- Connects a robot's hand to its wrist servo and swings with the hand, 30° each way.
- Datum: wrist axis along y, z up the forearm.
- Servo horn and idler: faces at y ±14.5, each with four M2 threads on a 12 circle, at 45°. The case between them is 20 wide and reaches z −9.5.
- Forearm end: a slot x ±13.5, up to z 13, in which this part swings.
- Palm: flat top at z −18.5, with screw holes for 2.2 mm tapping screws at x 7, y ±7, and a round collar Ø9.4 on the z axis, through which the finger leads pass.
- Loads: 1.1 N m when the servo stalls; hand and payload together 0.33 kg.
- Dry rooms, in view. 40 a year.

Stall torque leaves the horn through four screws: 1,100 / (4 x 6) = 46 N each. In sheet 1.52 mm thick, an M2 screw then presses with 15 MPa, so thin aluminium is enough and keeps the wrist slim. One laser-cut blank with two bends makes the whole U.

The ears stand 29.2 mm apart, 0.1 mm clear of each horn face, and the screws draw them tight. They are 24 mm wide with 6 mm corners. At 30° the corner reaches 13.2 mm sideways, inside the slot's 13.5 mm; a square corner would hit.

The web's inner face lies 17 mm below the axis. The servo's corner sweeps 13.8 mm, which leaves 3.2 mm. A 10 mm hole fits over the palm's collar and centres the hand. In the worse direction the two palm screws pull on a 5 mm lever, about 110 N each.

It is anodised black.

The model, in CadQuery:

```python
"""Wrist bracket."""

import cadquery as cq

CLEAR = {2: 2.4, 2.2: 2.6, 2.5: 2.9, 2.9: 3.3, 3: 3.4, 4: 4.5, 4.2: 4.7, 5: 5.5}
FORK_PLAY = 0.1

SMALL_FACE, SMALL_CIRCLE, SMALL_HOLES = 14.5, 12, 4
WRIST_W = 24
WRIST_T = 1.52
WRIST_DROP = 17
WRIST_EAR = (10, 6)
WRIST_HOLE = 10
WRIST_FORK = SMALL_FACE + FORK_PLAY
PALM_SCREWS = ((7, -7), (7, 7))


def make_wrist_bracket():
    """About the wrist's axis y."""
    top, ear_radius = WRIST_EAR
    bottom = -WRIST_DROP - WRIST_T

    # bends have an inner radius of one thickness
    inside = (
        cq.Workplane("XY", origin=(0, 0, -WRIST_DROP))
        .box(2 * WRIST_W, 2 * WRIST_FORK, WRIST_DROP + 2 * top, centered=(True, True, False))
        .edges("|X and <Z").fillet(WRIST_T)
    )
    wrist_screws = (
        cq.Workplane("XZ")
        .polarArray(SMALL_CIRCLE / 2, 45, 360, SMALL_HOLES)
        .circle(CLEAR[2] / 2)
        .extrude(20, both=True)
    )
    palm_screws = (
        cq.Workplane("XY", origin=(0, 0, -20))
        .pushPoints(PALM_SCREWS)
        .circle(CLEAR[2.2] / 2)
        .extrude(5)
    )
    wrist_hole = cq.Workplane("XY", origin=(0, 0, -20)).circle(WRIST_HOLE / 2).extrude(5)

    return (
        cq.Workplane("XY", origin=(0, 0, bottom))
        .box(WRIST_W, 2 * (WRIST_FORK + WRIST_T), top - bottom, centered=(True, True, False))
        .edges("|X and <Z").fillet(2 * WRIST_T)
        .edges("|Y and >Z").fillet(ear_radius)
        .cut(inside)
        .cut(wrist_screws)
        .cut(palm_screws)
        .cut(wrist_hole)
    )


result = make_wrist_bracket()
```
